Front and rear of a mower deck are closed by chains that hang from a long M6 rod. The rod would sag and whip, so it needs holders along its length.

Take the lip's inner face as x = 0, inward positive, and the deck's top as zero height. The deck is 3 mm steel, with a 3 mm inner bend radius down into the lip, which ends at -49 mm. The rod's centre is at x = 3.6, height -41.5. It is pushed in lengthwise once the holders are in place.

Chains hang every 19 mm, and a holder goes midway between two. At the rod they are 5 mm wide. From -52.5 mm down, their lower links leave only 2 mm between them. The blades' tips pass at x = 53.

Reckon with 500 N pushing the rod inward at one holder when the machine drives into scrub. Eight a machine, 2,400 a year.

The lip already closes one side of the rod, so the holder can be a flat hook that closes the other three. I cut it from the deck's own 3 mm S235 and weld it under the deck and against the lip. At 3 mm it keeps 5.5 mm from the chain on each side.

The notch is 6.6 mm high and 6.9 deep, so the M6 rod slides through but can't leave. The foot ends at -51 mm, 1.5 above the lower links, which have no room for it between them. A cut corner at the top clears the bend's radius.

The hook tapers from 22 mm deep at the deck to 14 at the foot, far from the blades. Behind the notch about 9 mm of metal remains. 500 N acting 3.3 mm below the notch's top edge bends it to about 39 MPa. A laser cuts the outline in one pass, and tumbling rounds the edges.

The model, in FreeCAD:

```python
"""Curtain lug. A hook under the deck that the lip, at x = 0, closes round the curtain's rod; y is the height from the deck's top."""

import FreeCAD as App
import Part
from FreeCAD import Vector
from math import atan2, cos, pi, tan

DECK_T = 3
DECK_SKIRT = 80
DECK_LIP = 49
CURTAIN_Z = -(DECK_SKIRT + DECK_T) / 2
CURTAIN_IN = 3.6  # from the lip to the middle of the rod
CLEAR = {3: 3.4, 4: 4.5, 5: 5.5, 6: 6.6, 8: 9, 10: 11, 12: 13}


def turn_at(a, b, c):
    """How far the way a, b, c turns left at b, in radians."""
    return (atan2(c[1] - b[1], c[0] - b[0]) - atan2(b[1] - a[1], b[0] - a[0]) + pi) % (2 * pi) - pi


def outline(corners):
    """A face through corners (u, v) or (u, v, radius)."""
    marks = []
    for a, b, c in zip([corners[-1], *corners], corners, [*corners[1:], corners[0]]):
        here = Vector(b[0], b[1], 0)
        radius = b[2] if len(b) > 2 else 0
        if not radius:
            marks.append([here])
            continue
        back = (Vector(a[0], a[1], 0) - here).normalize()
        on = (Vector(c[0], c[1], 0) - here).normalize()
        half = abs(turn_at(a, b, c)) / 2
        reach = radius * tan(half)
        middle = (back + on).normalize() * (radius * (1 / cos(half) - 1))
        marks.append([here + back * reach, here + middle, here + on * reach])
    edges = []
    for mark, following in zip(marks, [*marks[1:], marks[0]]):
        if len(mark) > 1:
            edges.append(Part.Arc(*mark).toShape())
        if (mark[-1] - following[0]).Length > 1e-6:
            edges.append(Part.LineSegment(mark[-1], following[0]).toShape())
    return Part.Face(Part.Wire(edges))


half, foot = CLEAR[6] / 2, -DECK_LIP - 2
lug = outline([(DECK_T, -DECK_T), (0, -2 * DECK_T), (0, CURTAIN_Z + half), (CURTAIN_IN + half, CURTAIN_Z + half, 3), (CURTAIN_IN + half, CURTAIN_Z - half, 3),
               (0, CURTAIN_Z - half), (0, foot), (14, foot, 6), (22, -DECK_T)]).extrude(Vector(0, 0, DECK_T))
lug.translate(Vector(0, 0, -DECK_T / 2))

result = lug
Part.show(result)
```
